Design the insulation between winding and iron in a rotor slot. There are 12 slots a rotor, so 2.4 million pieces a year.

The slot lies between parallel teeth 2.4 mm wide, 30 degrees apart. Its floor is flat, 10.8 mm from the axis, with corners of 0.6 mm radius. It ends outward under tooth lips at a radius of 15.1. The core is 55 mm long, and a plastic end insulator 2 mm thick covers each face, with its windows 0.1 mm back from the slot walls.

76 wires of 0.28 mm must go in after the liner, so room is short. A wedge closes the slot later; its legs run down inside the liner's sides to 13.35 mm from the axis, and must overlap them by at least 1.2 mm. The winding runs from 230 V and is estimated at up to 122 °C. Resin fixes everything at the end.

Wire needs the room, so the liner is a single film of 0.25 mm. PET film insulates well at that thickness and forms hot over a ridge of the slot's shape, then is trimmed. Its long-term limit is about 130 °C, which leaves little margin over 122; a heat run has to confirm it.

It is a trough that lies on the slot's floor and both walls. The outer corners follow the slot's 0.6 mm radius, and the inner ones are 0.35, so the film bends gently and keeps its thickness.

The sides stop 14.7 mm from the axis, just short of the slot's outer corners. They overlap the wedge's legs by 14.7 - 13.35 = 1.35 mm. The top stays open for winding.

The length is 59 mm: the core plus both end insulators. The wire therefore never meets the sharp edge of the end sheets.

The model, in OpenSCAD:

```openscad
// Slot liner.

$fn = 96;

SLOTS = 12; SHEETS = 110; SHEET_T = 0.5;
CORE_D = 32;
CORE_L = SHEETS * SHEET_T;
SLOT_PITCH = 360 / SLOTS;
SLOT_FLOOR = 10.8; SLOT_CORNER = 0.6; TOOTH_W = 2.4; CORNER = 0.25;  // the yoke carries 1.6 T at idle speed
STAR_T = 2;
LINER_T = 0.25; LINER_TOP = 14.7;
SLOT_L = CORE_L + 2 * STAR_T;

// A slot between two parallel-sided teeth, out to the flat x = top.
module slot_room(top, lining = 0) {
    lean = SLOT_PITCH / 2;
    floor_x = SLOT_FLOOR + lining;
    inset = (TOOTH_W / 2 + lining) / cos(lean);
    top_y = top * tan(lean) - inset;
    r = max(SLOT_CORNER - lining, CORNER);
    corner_x = floor_x + r;
    corner_y = corner_x * tan(lean) - inset - r / cos(lean);

    hull() {
        for (side = [-1, 1])
            translate([corner_x, side * corner_y])
                circle(r = r);
        polygon([[top, top_y], [corner_x, 0], [top, -top_y]]);
    }
}

module liner() {
    linear_extrude(height = SLOT_L)
        difference() {
            slot_room(LINER_TOP);
            slot_room(CORE_D / 2, LINER_T);
        }
}

liner();
```
